The drive wheels of a cleaning robot show at its sides. A cap closes each wheel's outer face, keeping dirty water off the hub and giving the wheel a clean look. Positions are from the wheel's axis and its flat outer face.

- Wheel: cast iron, face 180 mm in diameter, with six M4 threads on a 164 mm circle. The tyre around the face stands 3 mm proud of it.
- In the middle a screw head on a 30 mm washer stands 9.5 mm proud. It must be reachable once the cap is off.
- The cap may stand out 25 mm at most, as the machine runs along walls.
- It turns at up to 106 rpm, gets splashed with detergent and now and then scrapes a wall.
- No dedicated press tool: 600 a year will not pay for one.

Everything about this cap is round, and a press tool is ruled out, so it is spun from 1.5 mm aluminium 3003 over a mandrel. Powder coating protects it from detergent.

A flat rim, 178 mm across, lies on the wheel 1 mm inside its edge and takes six 4.5 mm holes on the 164 mm circle. From there the sheet steps up to a shallow dish, 5 to 7 mm off the wheel's face. That is too low for the 9.5 mm screw head, so a central boss rises to 20 mm inside. Its 50 mm width also clears the 30 mm washer.

Outside, the boss stands 21.5 mm from the wheel, within the 25 mm allowed, and only this small area meets a wall first. The steps stiffen the thin sheet, and their 4 mm radii let it flow over the mandrel.

CAD program (build123d, mm):

```python
"""Wheel cap. z runs toward the wheel, whose outer face is at z = 20; z = 0 is the inside of the boss's top."""

import math
from build123d import *

CAP_PCD = 164
DOWN = (Align.CENTER, Align.CENTER, Align.MAX)
Z = Vector(0, 0, 1)


def sin(degrees):
    return math.sin(math.radians(degrees))


def tan(degrees):
    return math.tan(math.radians(degrees))


def path(corners, closed=False):
    """Lines through the corners, rounded where a corner has a radius."""
    points, spans = [Vector(c[0], c[1]) for c in corners], []
    for k, (corner, p) in enumerate(zip(corners, points)):
        if len(corner) < 3 or corner[2] <= 0:
            spans.append((p, None, p))
            continue
        a, b = (points[k - 1] - p).normalized(), (points[(k + 1) % len(points)] - p).normalized()
        half = a.get_angle(b) / 2
        reach = corner[2] / tan(half)
        spans.append((p + a * reach, p + (a + b).normalized() * (corner[2] / sin(half) - corner[2]), p + b * reach))
    edges = []
    for k, (start, middle, end) in enumerate(spans):
        if middle is not None:
            edges.append(Edge.make_three_point_arc(start, middle, end))
        onward = spans[(k + 1) % len(spans)][0]
        if (closed or k < len(spans) - 1) and (onward - end).length > 1e-5:
            edges.append(Edge.make_line(end, onward))
    return Wire(edges)


def outline(corners):
    face = Face(path(corners, closed=True))
    return face if face.normal_at().Z > 0 else Face(path(corners[::-1], closed=True))


def strip(points, t, radius=None):
    """The section of bent sheet: one face follows the points, and the metal lies to their left. radius is the inside of each bend, unless the point gives its own on that face."""
    line, near, far = [Vector(*p[:2]) for p in points], [], []
    for k, p in enumerate(line):
        a, b = (p - line[k - 1] if k else line[1] - p).normalized(), (line[k + 1] - p if k + 1 < len(line) else p - line[k - 1]).normalized()
        q, left = p + Z.cross(a + b) * (t / (1 + a.dot(b))), a.cross(b).Z > 0
        r = points[k][2] if len(points[k]) > 2 else radius + t * left if 0 < k < len(line) - 1 else 0
        near.append((p.X, p.Y, r))
        far.append((q.X, q.Y, r and (r - t if left else r + t)))
    return near + far[::-1]


def spin(profile, mode=Mode.ADD):
    """Revolves an (r, z) outline about Z, in the part that is being built."""
    revolve(Plane.XZ * outline(profile), Axis.Z, mode=mode)


def drill(places, d, depth):
    """Holes from each place down its own z, in the part that is being built."""
    with Locations(*places):
        Cylinder(d / 2, depth, align=DOWN, mode=Mode.SUBTRACT)


CAP_HOLES = [Rot(0, 0, 60 * k) * Pos(CAP_PCD / 2, 0) for k in range(6)]
CAP_INSIDE = [(0, 0), (25, 0, 4), (29, 13, 4), (70, 15, 4), (75, 20, 4), (89, 20)]  # radius and z of the face toward the wheel, from the boss out to the rim

with BuildPart() as cap:
    spin(strip(CAP_INSIDE[::-1], 1.5))
    drill([Pos(0, 0, 20) * p for p in CAP_HOLES], 4.5, 2)

result = cap.part
```
